The base stands on a workshop floor and carries the turning column of a welding robot. Datum: the column's axis at floor level, x to the rear, z up. 400 a year.

- Floor: four M16 anchors on a 350 mm square; it must allow levelling.
- Reducer: fixed disc Ø176, underside at z 147. Twelve M12 from below at radius 72, 9° and 27° either side of 60°, 180° and 300°; 10 mm pin at x −52.
- Turning parts: above z 160; 151 within Ø206; 140 at radius 208 to 236.
- Two cable bands, 55 x 12, roll round the axis at radius 146, from z 35 up. Lower ends: M8 at x 128, y ±64, z 59.
- Socket plate, 216 x 146, at x 388, centred on z 76; M5 at y 0 and ±98, 64 above and below.
- Stop bar, 30 wide, on z 132; M8 at x 316 and 354. It takes 21 kN sideways at x 222.
- Grease for the reducer: a 6 mm line at z 52, from an M10 nipple on the socket box at x 340, y 112, to an M10 union under the disc's centre.
- Zero mark: a notch 6 wide at x −201, y −30, under its mate in the column's rim.
- Tilting moment: 2.9 kN m in service, 16 kN m in a crash.

The tilting moment has to get from a small disc to four wide anchors, past a ring of moving cables. A hollow pedestal carries the disc on a 25 mm plate. Round it runs the cable trough, whose 24 mm floor takes the moment out to four ribbed feet. At its weakest ring, about 204 outside and 172 inside, the pedestal wall sees 16 kN m / 412 cm³ = 39 MPa. The plate round the screws sees more and needs a test.

Sand-cast iron suits 400 a year: cores form trough, pedestal and socket box in one piece, and mass does no harm in a part that stands still. The drum is Ø384 with walls of 9 to 10 mm, and ends at z 158, 2 mm under the column.

The stop bar lies in a milled slot in the box roof, so the slot's sides take its side load as well as the screws. Only the pads under the feet are machined to touch the floor. M10 jacking threads beside the anchors level the base.

CAD program (CadQuery, mm):

```python
"""Base."""

import math

import cadquery as cq

DRAFT = math.tan(math.radians(1.2))
STOCK = 3  # left on cast faces that are machined
LEAD_IN = 0.5
PITCH = {3: 0.5, 4: 0.7, 5: 0.8, 6: 1.0, 8: 1.25, 10: 1.5, 12: 1.75, 16: 1.5}  # coarse, but for M16, which is not tapped in this part
CLEAR = {3: 3.4, 4: 4.5, 5: 5.5, 6: 6.6, 8: 9, 10: 11, 12: 13.5}
CENTRE = ((0, 0),)
DOWEL_GRIP = 0.01
NOTCH = (12, 6, 2.5)  # a zero notch across an edge: a 6 mm blade lies in both of a pair when their axis is at zero


def facing(way, x=0, y=0, z=0):
    """A plane at (x, y, z) that looks along way. Its own x is the piece's x, or y if it looks along x."""
    normal = tuple(float(way[0] + "1") * (way[1] == axis) for axis in "XYZ")
    return cq.Plane(origin=(x, y, z), xDir=(0, 1, 0) if way[1] == "X" else (1, 0, 0), normal=normal)


def back(plane, depth=0):
    """The plane that looks the other way, depth behind this one."""
    return cq.Plane(plane.origin - plane.zDir * depth, plane.xDir, plane.zDir * -1)


def polar(radius, angle):
    return radius * math.cos(math.radians(angle)), radius * math.sin(math.radians(angle))


def grid(across, high, x=0, y=0):
    return [(x + i * across / 2, y + j * high / 2) for i, j in ((1, 1), (-1, 1), (-1, -1), (1, -1))]


def corners(*points):
    """Wheels (x, y, r) that round the corners (x, y, r) of an anticlockwise polygon; r < 0 in a hollow corner."""
    wheels = []
    for k, (x, y, r) in enumerate(points):
        u, v = ((cq.Vector(*points[j % len(points)][:2]) - cq.Vector(x, y)).normalized() for j in (k - 1, k + 1))
        centre = cq.Vector(x, y) + (u + v) * (r / u.cross(v).Length)
        wheels.append((centre.x, centre.y, r if v.cross(u).z > 0 else -r))
    return wheels


def oblong(x0, x1, y0, y1, r):
    return corners((x0, y0, r), (x1, y0, r), (x1, y1, r), (x0, y1, r))


def tangents(wheels):
    """The straight runs of a line laid anticlockwise round wheels (x, y, r); it passes inside those with r < 0."""
    runs = []
    for (x0, y0, r0), (x1, y1, r1) in zip(wheels, [*wheels[1:], wheels[0]]):
        heading = math.atan2(y1 - y0, x1 - x0) + math.asin((r0 - r1) / math.hypot(x1 - x0, y1 - y0))
        out = cq.Vector(math.sin(heading), -math.cos(heading))
        runs.append((cq.Vector(x0, y0) + out * r0, cq.Vector(x1, y1) + out * r1))
    return runs


def grown(wheels, by, least=1):
    """The outline moved outward; no outer corner gets sharper than least, and no hollow one than 0.5."""
    ways, moved = [(b - a).normalized() for a, b in tangents(wheels)], []
    for k, (x, y, r) in enumerate(wheels):
        radius = max(r + by, least) if r > 0 else min(r + by, -0.5)
        both = ways[k - 1] + ways[k]
        shift = (r + by - radius) / (1 + ways[k - 1].dot(ways[k])) if radius != r + by else 0
        moved.append((x + both.y * shift, y - both.x * shift, radius))
    return moved


def outline(plane, wheels):
    """A closed wire of lines and arcs round the wheels."""
    runs = tangents(wheels)
    line = cq.Workplane(plane).moveTo(runs[0][0].x, runs[0][0].y)
    for (_, b), (c, _) in zip(runs, [*runs[1:], runs[0]]):
        line = line.lineTo(b.x, b.y).tangentArcPoint((c.x, c.y), relative=False)
    return line.close()


def prism(plane, wheels, height):
    return outline(plane, wheels).extrude(height)


def drafted(wheels, parting, end, edge=0):
    """The outline drawn from the parting to the end, tapering away from the parting, with its free edges rounded."""
    wheels = grown(wheels, 0, edge + 0.6 + DRAFT * abs(end - parting))
    sections = [outline(facing("+Z", z=h), grown(wheels, -abs(h - parting) * DRAFT)).val() for h in sorted((parting, end))]
    body = cq.Workplane(obj=cq.Solid.makeLoft(sections, True))
    return body.faces(">Z").edges().fillet(edge) if edge else body


def turned(profile):
    """A solid of revolution about z, from (diameter, z) or (diameter, z, corner radius)."""
    points = [(p[0] / 2, p[1]) for p in profile]
    half = cq.Sketch().polygon([*points, points[0]])
    for d, z, r in (p for p in profile if len(p) == 3):
        half = half.vertices(cq.selectors.NearestToPointSelector((d / 2, z, 0))).fillet(r).reset()
    return cq.Workplane("XZ").placeSketch(half).revolve(360, (0, 0, 0), (0, 1, 0))


class Cut:
    """A machined feature below a plane that looks out of the metal, at each of its spots.
    face: stock up to depth above the plane comes off, within size = (x, y), or round between size = [inner, outer].
    seat: round and flat-bottomed, finished to H7, with a lead-in.
    pocket: size = (x, y, corner radius). drill, ream: plain holes. tap: size M, threaded to depth."""

    def __init__(self, kind, on, size, depth, spots=CENTRE):
        self.kind = kind
        self.on = on
        self.size = size
        self.depth = depth
        self.spots = spots


def drilled(cut):
    """Diameter and depth of the drilled hole; it lies under a thread or a reamed bore."""
    if cut.kind == "tap":
        return round(cut.size - PITCH[cut.size], 1), cut.depth + 2.5 * PITCH[cut.size]
    return round(cut.size - (0.2 if cut.size < 13 else 0.5), 1), cut.depth + 0.52


def cutter(cut):
    """The room that a feature takes, about its own spot."""
    size, depth, top = cut.size, cut.depth, 0.5
    if cut.kind == "face":
        if isinstance(size, tuple):
            return cq.Workplane().rect(*size).extrude(depth)
        inner, outer = size
        disc = cq.Workplane().circle(outer / 2)
        return (disc.circle(inner / 2) if inner else disc).extrude(depth)
    if cut.kind == "pocket":
        x, y, r = size
        return cq.Workplane(origin=(0, 0, -depth)).rect(x, y).extrude(depth + top).edges("|Z").fillet(r)
    if cut.kind == "seat":
        return turned([(0, top), (size + 2 * LEAD_IN, top), (size + 2 * LEAD_IN, 0), (size, -LEAD_IN), (size, -depth), (0, -depth)])
    if cut.kind in ("tap", "ream"):
        core, deep = drilled(cut)
        return turned([(0, top), (size, top), (size, -depth), (core, -depth), (core, -deep), (0, -deep - 0.3 * core)])
    return turned([(0, top), (size, top), (size, -depth), (0, -depth - 0.3 * size)])


def machine(piece, cuts):
    """Takes the features out of the piece."""
    for cut in cuts.values():
        room = cutter(cut).val()
        piece = piece.copyWorkplane(cq.Workplane(cut.on)).pushPoints(cut.spots).cutEach(lambda loc: room.moved(loc), True)
    return piece


def dowel_seat(plane, d, spot):
    """For half of a dowel that is twice as long as it is thick."""
    return Cut("ream", plane, d - DOWEL_GRIP, d, [spot])


class Cycloid:
    """Two-stage cycloidal reducer: output face at z = 0, input side toward +z."""

    def __init__(self, carrier, out_radius, out_angles):
        self.carrier = carrier
        self.out_radius = out_radius
        self.out_angles = out_angles

    @property
    def out_bolts(self):
        return [polar(self.out_radius, group + a) for group in (60, 180, 300) for a in self.out_angles]

    @property
    def dowel(self):
        return 20 - self.out_radius, 0


RV_110 = Cycloid(176, 72, (-27, -9, 9, 27))
RV_RECESS = 3  # the carrier's pilot in its link
RV_DOWEL = 10
BASE_D, BASE_HEIGHT, BASE_WALL = 384, 158, 9
FLOOR_Z = 26  # the thick floor of the trough carries the tilting moment from the pedestal to the feet
FOOT_TIP, FOOT_WIDTH, FOOT_HEIGHT, FOOT_RIB = 279, 124, 24, 68
SOLE_Z, FOOT_PAD = 2, 168  # only the pads under the feet touch the floor
ANCHORS = grid(350, 350)  # 4 x M16 floor bolts
JACKS = grid(290, 404)
PEDESTAL_Z, PEDESTAL_D, PEDESTAL_PLATE = 150, 196, 25
BOX_X, BOX_HALF, BOX_TOP, BOX_STEP, BOX_LOW = 388, 110, 152, 292, 130
BOX_RAMP, BOX_BLEND, FOOT_BLEND, PLINTH = 30, 44, 30, 1.5  # the step's lean in degrees; the radii that run box and feet into the drum; the band round its foot
PLATE_Z = 76
PLATE_SCREWS = [*grid(196, 128), (0, 64), (0, -64)]
STOP_X = (192, 370)
STOP_WIDTH = 30
STOP_SCREWS = [(316, 0), (354, 0)]
J1_ZERO = (-201, -30)  # the notches of the base's block and the column's rim
LOOP_Z = (35, 170)
EAR_X = 128
EAR_Y = 64
EAR_RISE = 24
CLAMP_SEATS = [facing("+X", EAR_X, 0, z + EAR_RISE) for z in LOOP_Z]
CLAMP_SPOTS = [(side * EAR_Y, 0) for side in (-1, 1)]
GREASE_Z = 52  # of the line from the nipple on the box to the underside of the J1 reducer
J1_FACE = facing("+Z", z=PEDESTAL_Z - RV_RECESS)
BASE_REAR = facing("+X", BOX_X, 0, PLATE_Z)
STOP_BED = facing("+Z", z=BOX_LOW + 2)
GREASE_UNION, GREASE_NIPPLE = back(J1_FACE, PEDESTAL_PLATE + STOCK), facing("+Y", 340, BOX_HALF + 3 - (GREASE_Z - 10) * DRAFT, GREASE_Z)
base_cuts = {
    "jacking holes": Cut("tap", facing("+Z", z=FOOT_HEIGHT), 10, FOOT_HEIGHT + 4, JACKS),
    "anchor holes": Cut("drill", facing("+Z", z=FOOT_HEIGHT), 18, FOOT_HEIGHT + 5, ANCHORS),
    "right feet": Cut("face", facing("-Z", y=FOOT_PAD), (130, 130), STOCK + 1, [(FOOT_PAD, 0), (-FOOT_PAD, 0)]),
    "left feet": Cut("face", facing("-Z", y=-FOOT_PAD), (130, 130), STOCK + 1, [(FOOT_PAD, 0), (-FOOT_PAD, 0)]),
    "screw seats": Cut("face", back(J1_FACE, PEDESTAL_PLATE), [122, 166], STOCK + 1),
    "pedestal": Cut("face", facing("+Z", z=PEDESTAL_Z), [0, 212], STOCK + 1),
    "carrier seat": Cut("seat", facing("+Z", z=PEDESTAL_Z), RV_110.carrier, RV_RECESS),
    "carrier screws": Cut("drill", J1_FACE, CLEAR[12], PEDESTAL_PLATE + 2, RV_110.out_bolts),
    "carrier dowel": dowel_seat(J1_FACE, RV_DOWEL, RV_110.dowel),
    "stop slot": Cut("pocket", facing("+Z", STOP_X[1] - 46, 0, BOX_TOP), (106, STOP_WIDTH + 0.1, 6.5), BOX_TOP - STOP_BED.origin.z),
    "stop screws": Cut("tap", STOP_BED, 8, 18, STOP_SCREWS),
    "zero notch": Cut("pocket", facing("+Z", *J1_ZERO, BASE_HEIGHT), NOTCH, 8),
    "clamp screws": Cut("tap", CLAMP_SEATS[0], 8, 12, CLAMP_SPOTS),
    "grease inlet": Cut("tap", GREASE_UNION, 10, PEDESTAL_PLATE + STOCK + 3),
    "grease line hole": Cut("drill", facing("+X", PEDESTAL_D / 2 + 12, 0, GREASE_Z), 10, 24),
    "grease nipple": Cut("tap", GREASE_NIPPLE, 10, 16),
    "rear face": Cut("face", BASE_REAR, (240, 170), 2 * STOCK + 1),
    "plate screws": Cut("tap", BASE_REAR, 5, 10, PLATE_SCREWS),
}


def clamp_bosses(seat, length):
    return [prism(seat, oblong(y - 12, y + 12, -10, 12, 3), -length) for y, _ in CLAMP_SPOTS]


def drum():
    return turned([(0, SOLE_Z), (BASE_D, SOLE_Z), (BASE_D - 12, BASE_HEIGHT, 2), (0, BASE_HEIGHT)])


def drum_blends(half, radius, top):
    """Hollow curves that run both sides of a block along x, of this half width, into the drum."""
    sections = []
    for z in (SOLE_Z, top):
        r, y = BASE_D / 2 - 0.4 - 6 * (z - SOLE_Z) / (BASE_HEIGHT - SOLE_Z), half - (z - SOLE_Z) * DRAFT
        x = math.sqrt((r + radius) ** 2 - (y + radius) ** 2)
        centre, on_side = cq.Vector(x, y + radius), cq.Vector(x, y)
        on_drum = centre * (r / (r + radius))
        middle = centre + (on_side + on_drum - centre * 2).normalized() * radius
        sections.append(
            cq.Workplane(origin=(0, 0, z))
            .moveTo(x, y)
            .threePointArc((middle.x, middle.y), (on_drum.x, on_drum.y))
            .lineTo(on_drum.x * 0.9, on_drum.y * 0.9)
            .lineTo(x, y - 20)
            .close()
            .val()
        )
    return cq.Workplane(obj=cq.Solid.makeLoft(sections, True)).mirror("XZ", union=True)


def base_form():
    """The base as its pattern shapes it: drum on its plinth, four ribbed feet, the connector box and the zero block. Parted at its sole."""
    plinth_d, plinth_top = BASE_D + 2 * PLINTH, FOOT_HEIGHT - 2
    plinth = turned([(0, SOLE_Z), (plinth_d, SOLE_Z), (plinth_d - 2 * (plinth_top - SOLE_Z) * DRAFT, plinth_top, 1), (0, plinth_top)])
    form = drum().union(plinth).union(drum_blends(BOX_HALF + 1.6, BOX_BLEND, BOX_LOW - 4))

    half = FOOT_WIDTH / 2
    foot = [
        drafted(corners((150, -half, 3), (250, -half, 14), (FOOT_TIP, 12 - half, 8), (FOOT_TIP, half - 12, 8), (250, half, 14), (150, half, 3)), SOLE_Z, FOOT_HEIGHT, 2),
        drum_blends(half - 0.5, FOOT_BLEND, FOOT_HEIGHT - 3),
        drafted(oblong(204, FOOT_TIP - 3, 10 - half, half - 10, 16), SOLE_Z, -STOCK),
    ]
    slope = cq.Plane(origin=(246, 0, FOOT_HEIGHT), xDir=(0, 1, 0), normal=(FOOT_RIB - FOOT_HEIGHT, 0, 68))
    above_rib = cq.Workplane(slope).rect(300, 300).extrude(100)
    for y in (6 - half, half - 6):
        rib = drafted(oblong(160, 248, y - 4.8, y + 4.8, 2), FOOT_HEIGHT - 4, FOOT_RIB + 12)
        foot.append(rib.cut(above_rib))
    for piece in foot:
        shape = piece.val()
        form = form.union(cq.Workplane().polarArray(0, 45, 360, 4).eachpoint(lambda loc: shape.moved(loc), True))

    form = form.union(drafted(oblong(120, BOX_X - 12, -BOX_HALF - 2, BOX_HALF + 2, 5), SOLE_Z, BOX_LOW, 4))
    lean = polar(1, BOX_RAMP)
    ramp = cq.Plane(origin=(BOX_STEP, 0, BOX_TOP), xDir=(0, 1, 0), normal=(-lean[0], 0, lean[1]))
    raised = drafted(oblong(BOX_STEP - 30, BOX_X + 5.5, -BOX_HALF - 3, BOX_HALF + 3, 6), SOLE_Z, BOX_TOP, 5)
    form = form.union(raised.cut(cq.Workplane(ramp).rect(500, 500).extrude(100)))
    return form.union(drafted(oblong(J1_ZERO[0] - 1, 8 - BASE_D / 2 + 5, J1_ZERO[1] - 14, J1_ZERO[1] + 14, 2), SOLE_Z, BASE_HEIGHT))


def base_cores():
    """The cable trough round the pedestal and its two clamp bosses, with the room in the connector box, the pedestal's hollow, and the undercut of the zero block."""
    trough = turned([
        (0, PEDESTAL_Z + STOCK),
        (PEDESTAL_D, PEDESTAL_Z + STOCK, 2),
        (PEDESTAL_D + 30, FLOOR_Z, 6),
        (BASE_D - 2 * BASE_WALL - 4, FLOOR_Z, 6),
        (BASE_D - 12 - 2 * BASE_WALL, BASE_HEIGHT),
        (BASE_D - 16 - 2 * BASE_WALL, BASE_HEIGHT + 30),
        (0, BASE_HEIGHT + 30),
    ])
    end, inner, floor = BOX_X - 16, BOX_HALF - BASE_WALL, SOLE_Z + BASE_WALL + 1
    side = corners((140, FLOOR_Z + 1, 4), (200, FLOOR_Z + 1, 20), (260, floor, 20), (end, floor, 4), (end, BOX_LOW - 12, 4), (140, BOX_LOW - 12, 4))
    keel = prism(facing("-Y", y=28), corners((BOX_STEP - 30, BOX_LOW - 11, 1), (BOX_STEP, 104, 10), (end + 1, 104, 1), (end + 1, BOX_LOW - 11, 1)), 56)  # under the stop
    room = (
        prism(facing("-Y", y=inner), side, 2 * inner)
        .faces("|Y")
        .edges()
        .fillet(3)
        .cut(keel)
        .union(prism(facing("+X", end - 5), oblong(-90, 90, 20, BOX_LOW - 14, 10), 30))
    )
    tail = drafted(oblong(BOX_X + 2, BOX_X + 50, -95, 95, 2), SOLE_Z, BOX_LOW - 8)
    trough = trough.union(room).union(tail)
    for boss in clamp_bosses(CLAMP_SEATS[0], 50):
        trough = trough.cut(boss)

    roof = GREASE_UNION.origin.z
    hollow = turned([(0, -STOCK - 30), (194, -STOCK - 30), (200, SOLE_Z), (172, roof, 3), (0, roof)])
    undercut = drafted(oblong(J1_ZERO[0] - 30, -170, J1_ZERO[1] - 22, J1_ZERO[1] + 22, 2), SOLE_Z, BASE_HEIGHT - 20).cut(drum().translate((-0.6, 0, 0)))
    return [trough, hollow, undercut]


base = base_form()
for core in base_cores():
    base = base.cut(core)

result = machine(base, base_cuts)
```
